Each front wheel of a small robot vehicle runs on two 6003-2RS ball bearings, 17 × 35 × 10, on a fixed 17 mm axle. An M12 nut clamps both inner rings against the axle's shoulder. Something has to keep those rings apart, or the nut would load the balls sideways.

In the hub the outer rings rest on shoulders 20 mm apart, and the bore between them is 31 mm and turns. The inner rings measure about 22.7 mm over their lands; beyond that come the seals, which must not be touched.

Tightened to 40 N m, the nut presses with roughly 17 kN. Some damp gets in. Two go into each robot, so plan for 20 a year.

The spacer is a plain sleeve that takes the nut's clamping force from one inner ring to the other. Its length decides everything: 20 mm, the same as between the hub's shoulders. Shorter, and the nut would squeeze the bearings against each other; longer, and they would have play. So both ends are faced on the lathe, square and to length, not left as sawn.

The outside is 22 mm, which stays on the inner ring's land, off the seal, and at least 4.4 mm clear of the turning hub. The bore is 17.2 mm, so it slips over the 17 mm axle and is held straight by the ring faces.

Nothing but the bore centres it. With an 18 mm bore the sleeve could hang 0.5 mm off centre on the axle, and its edge would then reach 11.5 mm from the middle, 0.15 mm past the land and over the seal. With 17.2 mm the edge reaches 11.1 mm at most, and the land ends at 11.35 mm.

The bore leaves a 2.4 mm wall with 148 mm² of area. Under 17 kN it sees 115 MPa, and S235 yields at 235. Zinc plating keeps off the rust.

The model, in build123d:

```python
"""Bearing spacer."""

import math
from functools import cache
from build123d import *

X = Vector(1, 0, 0)
Y = Vector(0, 1, 0)
Z = Vector(0, 0, 1)
sin, cos, tan = (lambda a, f=f: f(math.radians(a)) for f in (math.sin, math.cos, math.tan))


def frame(origin, z=Z, x=None):
    """A place whose z (and x) point as given."""
    z = Vector(z)
    return Plane(origin=origin, z_dir=z, x_dir=x or (X if abs(z.normalized().X) < 0.9 else Y)).location


def outline(*corners, plane=Plane.XY):
    """A face from its corners (u, v), or (u, v, radius) where one is rounded."""
    with BuildSketch() as s:
        Polygon(*(c[:2] for c in corners), align=None)
        for u, v, radius in (c for c in corners if len(c) == 3):
            fillet(s.vertices().sort_by_distance((u, v, 0))[0], radius)
    face = s.sketch.face()
    return plane * (face if face.normal_at().Z > 0 else -face)


def half_section(*corners):
    """The section (r, z) of a round piece."""
    return outline(*corners, plane=Plane.XZ)


@cache
def hole_body(h):
    r, small = h.d / 2, (h.drill - 0.2 * h.ream) / 2
    if h.counter:
        points = [(h.counter[0] / 2, -h.rise), (h.counter[0] / 2, h.counter[1]), (r, h.counter[1])]
    elif h.sink:
        points = [(h.sink / 2 + h.rise, -h.rise), (r, h.sink / 2 - r)]
    else:
        points = [(r, -h.rise)]
    if h.through:
        points += [(r, h.depth + h.rise), (0, h.depth + h.rise)]
    elif h.d:
        end = h.drilled + h.ream
        points += [(r, h.depth), *([(small, h.depth), (small, end)] if end > h.depth else []), (0, end + small / tan(70))]
    with BuildPart() as p:
        revolve(half_section((0, -h.rise), *points))
    return p.part


def drill(holes):
    """Cuts the holes from the piece that is being built."""
    add([frame(h.at, h.along) * hole_body(h._replace(at=0, along=0)) for h in holes], mode=Mode.SUBTRACT)


HUB_Z = (-23, 17)
# The bore is close to the 17 mm axle, and so keeps the outside off the seals
SPACER_SECTION = [(8.6, HUB_Z[0] + 10), (11, HUB_Z[0] + 10), (11, HUB_Z[1] - 10), (8.6, HUB_Z[1] - 10)]
section = half_section(*SPACER_SECTION)
holes = ()

with BuildPart() as p:
    revolve(section)
    if holes:
        drill(holes)

result = p.part
```
